Guests tap the touchscreen on top of a delivery robot, and sometimes put wet glasses on it. The screen, 238 × 155 mm with a flat glass front, is pressed up from below against a flat rim in the plastic cap. The rim is 2.8 mm wide and surrounds an opening of 222 × 139 mm; the active picture measures 217 × 136 mm. Bars behind the screen hold it about 1 mm from the rim. Design the seal that lies between, for 1,500 robots a year. It must keep water out and the glass off the hard plastic, and must not be seen.

A gap of about 1 mm all round calls for soft tape rather than a moulded seal. Closed-cell foam 1.5 mm thick is squeezed by 30% to 1.05 mm, which closes it against water; open-cell foam would let it soak through. A hand leaning on the glass pushes the screen away from the rim, onto the bars. The foam then springs back after it, by 0.45 mm at most; if the screen gives more, the foam is stretched, and only its adhesive keeps the joint shut. Both faces are adhesive, so it also holds the screen in place while the bars are fitted.

The ring is cut in one piece on a steel-rule die; four strips would leave joints in the corners, where water creeps in. Its opening is 222.4 × 139.4 mm, 0.2 mm back from the rim on each side and so out of sight from straight above. A guest who looks in at a slant of more than about 11° still sees its 1 mm edge under the far rim, so the foam must be black, to pass for the shadow in the gap. Outside it is 232 × 149 mm. The 4.8 mm border is wider than the rim, which makes the ring easier to handle. Toward the opening there is only 0.2 mm to spare before the foam shows, too little for placing it by eye: it is laid round a block that fills the opening and stands 1 mm proud of the rim.

CAD program (CadQuery, mm):

```python
"""Screen gasket."""

import cadquery as cq

WINDOW = (222, 139)
GASKET_T = 1.5


def rounded_block(w, h, r):
    return cq.Workplane("XY").rect(w, h).extrude(-GASKET_T).edges("|Z").fillet(r)


gasket = rounded_block(WINDOW[0] + 10, WINDOW[1] + 10, r=5).cut(
    rounded_block(WINDOW[0] + 0.4, WINDOW[1] + 0.4, r=2)
)

result = gasket
```
